The balance cylinder of a robot's shoulder rocks on a pin while the arm moves. A bearing sits in each side of the cylinder's end block.

- Pin: 34.96 mm, steel, fixed in two lugs. The block sits between two turned steel faces, each 44 mm across and 184 mm apart: the pin's own shoulder in one lug, and the end of the sleeve that holds the pin in the other. The lugs' cast faces stand 3 mm further back.
- Block: 164 mm wide, steel, with a 45 mm reamed bore right through. A nipple feeds grease into the middle of that bore.
- Load: 36 kN in all, shared by both bearings, square to the pin.
- Motion: about 35° back and forth, slowly, all day.
- The bearings also keep the block centred between the lugs, with little side play.
- Stone slurry is about, behind a cover.
- 600 a year.

A slow rocking motion under steady load suits a plain greased bush better than rolling bearings, whose balls would dent their races over a 35° swing. Phosphor bronze runs well on steel and turns easily in one chucking.

Each bush reaches 40 mm into the block, and its flange adds 9.75 mm of bearing length. The pressure is 18,000 / (35 × 49.75) = 10 MPa, which is modest for greased bronze. Between the two bushes 84 mm of bore stays free as a store of grease.

The flange fills the 10 mm between the block and the turned face beside it but for 0.25 mm a side. So it centres the block, takes side thrust on the ring from its bore out to 44 mm, where the two faces meet, and leaves slurry only a narrow way in.

The outside is 45.05 mm for a press fit. The bore is turned to 35.06, so play remains after pressing has closed it a little.

The model, in CadQuery:

```python
"""Trunnion bush."""

import cadquery as cq

TRUNNION_Y = (-344, -302, -118, -38)
PIN_D = 35
BLOCK = (90, 164, 98)

BUSH_SEAT = 45
BUSH_FLANGE = (TRUNNION_Y[2] - TRUNNION_Y[1] - BLOCK[1]) / 2 - 0.25
EDGE = 0.5

seat = (
    cq.Workplane("XY")
    .circle((BUSH_SEAT + 0.05) / 2)
    .extrude(-40)
    .faces("<Z")
    .edges()
    .chamfer(EDGE)
)

result = (
    cq.Workplane("XY")
    .circle(56 / 2)
    .extrude(BUSH_FLANGE)
    .edges("%CIRCLE")
    .chamfer(EDGE)
    .union(seat)
    .faces(">Z")
    .workplane()
    .hole(PIN_D + 0.06)
    .edges("%CIRCLE")
    .edges(cq.selectors.RadiusNthSelector(0))
    .chamfer(EDGE)
)
```
